At the back of a small robot, a slip ring and an angle sensor stand exposed on an aluminium plate. They need protection when the robot reverses into a wall. The datum is the plate's outer face at the roll axis; "up" runs along the plate's 45° leg.

- Ring and sensor: 24 mm across, 16 mm high.
- Turning terminals above them: 21 mm across, up to 20.3 mm high.
- A fixed post, 10 mm across, stands 18 mm up; its screw head ends 23.2 mm from the plate.
- An M3 thread in the plate lies 29.5 mm up.
- Two 2.2 mm leads and a 2.5 mm cable arrive from above, along the plate, already connected.
- Impact: 11 kg at 0.16 m/s.
- Limits: 30 mm from the plate, and 20 mm below the roll axis.
- Two a year, indoors.

Two covers a year with a stepped inside are a job for printed nylon powder, which needs no tool and takes knocks. Black PA12 it is, with 2.5 mm side walls.

The main room is 17 mm high. Only above the terminals does it rise to 21 mm, in a round dome 22.6 mm across. Elsewhere the roof stays 6.5 mm thick and can take a bump. The cover is 23.5 mm high, so it meets a wall 0.3 mm before the post's screw does.

A 10.3 mm hole fits round the post, which helps to hold the cover against a sideways knock. One M3 screw sits deep in a boss, with 6 mm of nylon under its head.

The leads are connected before the cover goes on. Two notches, 6 mm wide and open toward the plate, let it drop over them.

The part in OpenSCAD (millimetres):

```openscad
/* Slip ring cover. The origin is the roll axis on the plate's outer face; x runs up the leg, z away from the plate. */

$fn = 96;

RING_POST_R = 18;
RING_EAR_W = 10;
RING_END = 16;
COVER_W = 30;
COVER_END = 35;
COVER_H = 23.5;
COVER_WALL = 2.5;
COVER_R = 4;
COVER_ROOM_H = RING_END + 1;
COVER_DOME_D = 22.6;
COVER_PLAY = 0.3;
COVER_SCREW_R = 29.5;
COVER_BOSS_D = 9.5;
COVER_BORE_D = 6.4;
COVER_SEAT_Z = 6;
COVER_PORT_Y = 8;
COVER_PORT_W = 6;
COVER_PORT_H = 5.5;
CLEAR = 3.4;  // M3, ISO 273, medium
eps = 0.01;

module cover_plan(inset) {
    hull() {
        circle(COVER_W / 2 - inset);
        for (side = [-1, 1])
            translate([COVER_END - COVER_R, side * (COVER_W / 2 - COVER_R)])
                circle(COVER_R - inset);
    }
}

// an upright cylinder with its top edge rounded
module round_top(r, h, edge) {
    rotate_extrude()
        polygon(concat(
            [[0, 0], [r, 0]],
            [for (a = [0:3.75:90]) [r - edge + edge * cos(a), h - edge + edge * sin(a)]],
            [[0, h]]
        ));
}

module cover_block() {
    hull() {
        round_top(COVER_W / 2, COVER_H, COVER_WALL / 2);
        for (side = [-1, 1])
            translate([COVER_END - COVER_R, side * (COVER_W / 2 - COVER_R), 0])
                round_top(COVER_R, COVER_H, COVER_WALL / 2);
    }
}

module cover() {
    difference() {
        union() {
            difference() {
                cover_block();
                translate([0, 0, -eps])
                    linear_extrude(COVER_ROOM_H + eps)
                        cover_plan(COVER_WALL);
                translate([0, 0, -eps])
                    cylinder(d = COVER_DOME_D, h = COVER_H - COVER_WALL + eps);  // the terminals turn in it
            }
            translate([COVER_SCREW_R, 0, 0])
                cylinder(d = COVER_BOSS_D, h = COVER_ROOM_H + eps);
        }

        // screw hole and its counterbore
        translate([COVER_SCREW_R, 0, -eps])
            cylinder(d = CLEAR, h = COVER_H + 2 * eps);
        translate([COVER_SCREW_R, 0, COVER_SEAT_Z])
            cylinder(d = COVER_BORE_D, h = COVER_H - COVER_SEAT_Z + eps);

        // ring post
        translate([RING_POST_R, 0, -eps])
            cylinder(d = RING_EAR_W + COVER_PLAY, h = COVER_H + 2 * eps);

        // it goes on over the leads
        for (side = [-1, 1])
            translate([COVER_END - COVER_R, side * COVER_PORT_Y - COVER_PORT_W / 2, -eps])
                cube([2 * COVER_R, COVER_PORT_W, COVER_PORT_H + eps]);
    }
}

cover();
```
